Please design the end cover for an air-cooled alternator, 3,000 a year.

Datum: the rim of the alternator's housing, z = 0, with z running outward along the shaft. The rim is 248 mm across. Four M5 threads lie at radius 131 mm, at 45 degrees to the vertical.

Inside turns a 205.4 mm steel rotor. On it, from z = 51 to 53.5, sits the 208 mm rim of a fan, whose blades reach radius 95.5 mm and z = 87.5. The fan throws warm air outward. That air must leave the cover and not slip back past the fan's rim.

A starter battery stands outside at z = 120, its top level with the shaft. Don't blow on it. Fingers must stay out: no opening may pass a 12 mm probe. The cover sits in rain, with the engine's vibration.

The fan's rim sets the wall. Inside, the cover has a radius of about 106 mm there, so the rim runs 2.1 mm clear and little air returns. The cover is 95 mm deep, which leaves 5 mm beyond the blades and 25 mm before the battery.

The outlets are split by direction. The upper half of the end face has 37 radial slots, 5 degrees apart, which blow over the battery. The lower half has 45 slots in the side wall, 4 degrees apart, which blow downward. They begin 2.5 mm past the fan's rim and run out through the end face, so the mould needs no side slides.

No slot is wider than 4 mm. Slots of 8 mm would stop a 12 mm probe, but a fingertip could still reach the blades. The end slots lie only 7.5 mm before them, where ISO 13857 asks 20 mm for an 8 mm slot; the side slots lie about 12 mm away, where it asks 80 mm for 8.5 mm. For 4 mm it asks 2 mm, and even the fan's rim lies farther off than that. The outlet area is no smaller than nineteen 8 mm slots in the end face and eighteen 8.5 mm slots in the side wall would give.

It is moulded in PA6-GF30 with 2.5 mm walls and 1.5 degrees of draft. Twelve ribs stiffen the wall above a 3 mm flange. The flange's four ears have 8 mm holes for steel collars, so the bolts clamp on steel and the nylon cannot creep from under them.

The part in CadQuery (millimetres):

```python
"""Alternator cover."""

import cadquery as cq

PLASTIC = 2.5
TAB_T = 3
HOUSING_R = 124
HOUSING_H = 65
EAR_R = 131
CUP_Z = 46
CUP_H = 70
CUP_TOP = CUP_Z + CUP_H
COVER_R, COVER_H, COVER_COLLAR_D = 110, 95, 7.5


def cover_form(under):
    """A drafted block with a rounded top edge."""
    return (
        cq.Workplane("XY")
        .circle(COVER_R - under)
        .extrude(COVER_H - under, taper=1.5)
        .faces(">Z")
        .edges()
        .fillet(8 - under)
    )


flange = cq.Workplane("XY").circle(HOUSING_R).extrude(TAB_T)
tabs = (
    cq.Workplane("XY")
    .polarArray(EAR_R - 8, 45, 360, 4)
    .slot2D(32, 16)
    .extrude(TAB_T)
)
ribs = (
    cq.Workplane("XY", origin=(0, 0, TAB_T))
    .polarArray(COVER_R - 1, 0, 360, 12)
    .rect(10, 2.6)
    .extrude(48, taper=0.6)
)
cover = cover_form(0).union(flange.union(tabs)).union(ribs)

# The edges where walls and ribs rise from the flange
cover = (
    cover.edges()
    .filter(
        lambda e: abs(e.Center().z - TAB_T) < 0.01
        and e.startPoint().Length < COVER_R + 8
    )
    .fillet(1)
)
cover = cover.cut(cover_form(PLASTIC))

# warm air leaves above the battery, through slots too narrow for a fingertip
slots = (
    cq.Workplane("XY", origin=(0, 0, COVER_H))
    .polarArray(87, 0, 180, 37)
    .slot2D(24, 4)
    .extrude(-PLASTIC)
)

# and, round the fan's rim, downward
downward = cq.Plane(origin=(0, 0, COVER_H), xDir=(1, 0, 0), normal=(0, 0, -1))
windows = (
    cq.Workplane(downward)
    .polarArray(COVER_R - 1, 2, 176, 45)
    .rect(12, 4)
    .extrude(COVER_H + HOUSING_H - CUP_TOP - 2 * PLASTIC, taper=1)
)

bolts = (
    cq.Workplane("XY")
    .polarArray(EAR_R, 45, 360, 4)
    .circle(COVER_COLLAR_D / 2 + 0.25)
    .extrude(5, both=True)
)

result = cover.cut(slots).cut(windows).cut(bolts)
```
